End wall for the bottom pan of an oil-filled transformer tank, on the side with the drain.

- The pan is a folded trough of 4.76 mm steel, 463 mm wide inside, with walls 202.7 mm high above its inner floor and an 8 mm inside bend. The end wall closes its open end, oil-tight.
- Heights are from the inner floor, widths from the middle, seen from outside.
- A finned wall stands above and laps the inner face from 190 mm upward.
- A 50.8 mm square tube runs across the outside, centred 150 mm up, and supports the wall there.
- A drain boss, 38.1 mm across with an M22 thread, sits outside at the middle, 40 mm up.
- An earthing boss, 31.75 mm across, sits 150 mm to the right, 60 mm up; no oil may reach it.
- Pressure: 0.3 bar at the relief valve plus 1.04 m of oil, 0.39 bar in all.
- Hot mineral oil inside, outdoor air outside. 120 a year.

The wall must seal the trough's end, stay flat under 0.39 bar and carry two bosses. I laser cut it from 4.76 mm S235 plate, the same thickness as the pan, so both sides of the weld heat alike.

It covers the pan's whole section, walls included: 472.6 mm wide and 207.5 mm high. The lower corners are left square. They stand past the pan's rounded bends and give the weld a ledge to run on.

At the top, the plate laps the finned wall by 12.7 mm, so that joint is a simple fillet and needs no exact edge.

The tube leaves 124.6 mm of plate free below it. As a strip held at both edges, that bears 0.039 × 124.6² / (2 × 4.76²) = 13 MPa, far below the yield of S235.

One 23 mm hole opens into the drain boss and leaves its M22 thread clear. The earthing boss is welded on unpierced plate, so it can't leak.

The part in OpenSCAD (millimetres):

```openscad
// Pan drain end.

$fn = 96;

PLATE_5 = 4.76;
TANK_W = 460;
PAN_T = PLATE_5;
FIN_T = 1.52;
FIN_WALL_Z = 190;
FIN_LAP = 12.7;
PAN_W = TANK_W + 2 * FIN_T;
PAN_H = FIN_WALL_Z + FIN_LAP;
BOSS_THREAD = 22;
DRAIN_AT = [0, 40];
eps = 0.1;

// A flat piece on z = 0, with its drain hole.
module pan_end() {
    difference() {
        translate([-PAN_W / 2 - PAN_T, -PAN_T, 0])
            cube([PAN_W + 2 * PAN_T, PAN_H + PAN_T, PAN_T]);
        translate([DRAIN_AT[0], DRAIN_AT[1], -eps])
            cylinder(d = BOSS_THREAD + 1, h = PAN_T + 2 * eps);
    }
}

pan_end();
```
